A load cell measures the push of a linear actuator in an exercise machine, and its fixed end needs a rigid mount on the floor plate. The actuator's line rises at 16°, and the cell's mounting face must stand square to it. Two M5 threads in the cell, 15 mm apart across the line, meet that face 23.3 mm above the floor. The force acts 55 mm to one side of their midpoint and about 28 mm above the floor. It reaches 270 N in use and 1,090 N in a spasm, in both directions.

The floor is 3 mm sheet, and M5 screws can come up through it. The actuator's tail passes over the mount on the force's side, so anything there must stay within 12 mm of the floor. Dry, indoors; 800 a year.

The awkward point is the offset. A mount under the cell's screws alone would be twisted off the floor by a force 55 mm to one side. I give the block a 90 mm long sole that reaches under the actuator. Its screws stand at 0 and 70 mm, so the force falls between them.

The slope comes from the saw. A flat bar of 6061, 30 mm thick, is cut at 16°, and its own faces become the square mounting face and the screw seat. A mill then takes the part under the actuator down to 10 mm and leaves a 25 mm wide upright, 40 mm high.

Two 5.5 mm holes pass through the upright for long screws into the cell. Four M5 threads in the underside take the floor screws. In a spasm, a pull of 1,090 N tilts the block about its rear edge with 1,050 × 28 + 300 × 22 = 36,000 N mm, which puts roughly 700 N on each of the two most loaded screws.

The model, in CadQuery:

```python
"""Cell block. Holds the load cell's fixed end square to the actuator."""

from math import cos, radians, sin, tan
import cadquery as cq

CLEAR = {2: 2.4, 3: 3.4, 4: 4.5, 5: 5.5, 6: 6.6}  # ISO 273 medium clearance holes
BOTTOM = 10
ANCHOR = (75, 38)
CELL_SLOPE = 16  # the actuator's mean slope; it rocks by 3 degrees each way
CELL_FACE = -17  # from the anchor pin
CELL_SCREWS_Y = (-7.5, 7.5)
CELL_BLOCK = (30, 25, 40)
CELL_FOOT = (90, 10)  # the block's sole reaches under the actuator, so that its screws lie on both sides of the force
CELL_BLOCK_SCREWS = [(x, y) for x in (-9, 9) for y in (0, 70)]
CELL_BLOCK_THREAD = (5, 11)


def polar(radius, angle, centre=(0, 0)):
    """The point at that distance and angle from centre."""
    return (centre[0] + radius * cos(radians(angle)), centre[1] + radius * sin(radians(angle)))


def meet(p, a, q, b):
    """Where the line through p at angle a crosses the line through q at angle b."""
    return polar(((q[0] - p[0]) * sin(radians(b)) - (q[1] - p[1]) * cos(radians(b))) / sin(radians(b - a)), a, p)


def facing(point, way):
    """A workplane whose z axis points that way."""
    return cq.Workplane(cq.Plane(origin=point, normal=way))


CELL_BLOCK_MIDDLE = polar(CELL_FACE + CELL_BLOCK[0] / 2, CELL_SLOPE, ANCHOR)
CELL_BLOCK_X = meet(CELL_BLOCK_MIDDLE, CELL_SLOPE + 90, (0, BOTTOM), 0)[0]


def cell_block_bores():
    """Where the load cell's two screws enter the back of its block, from the block's origin."""
    x, z = polar(CELL_BLOCK[0] / 2, CELL_SLOPE, CELL_BLOCK_MIDDLE)
    return [(x - CELL_BLOCK_X, y, z - BOTTOM) for y in CELL_SCREWS_Y]


thick, wide, high = CELL_BLOCK
half, lean = thick / 2 / cos(radians(CELL_SLOPE)), high * tan(radians(CELL_SLOPE))
block = (
    cq.Workplane("XZ", origin=(0, -wide / 2, 0))
    .polyline([(-half, 0), (half, 0), (half - lean, high), (-half - lean, high)])
    .close()
    .extrude(-CELL_FOOT[0])
    .cut(
        cq.Workplane("XY")
        .box(2 * thick, CELL_FOOT[0], high, centered=(True, False, False))
        .translate((0, wide / 2, CELL_FOOT[1]))
    )
)
for p in cell_block_bores():
    bore = facing(p, (cos(radians(CELL_SLOPE)), 0, sin(radians(CELL_SLOPE))))
    block = block.cut(bore.circle(CLEAR[5] / 2).extrude(2 * thick, both=True))
block = block.cut(
    cq.Workplane("XY")
    .pushPoints(CELL_BLOCK_SCREWS)
    .circle(CELL_BLOCK_THREAD[0] / 2)
    .extrude(CELL_BLOCK_THREAD[1])
)

result = block
```
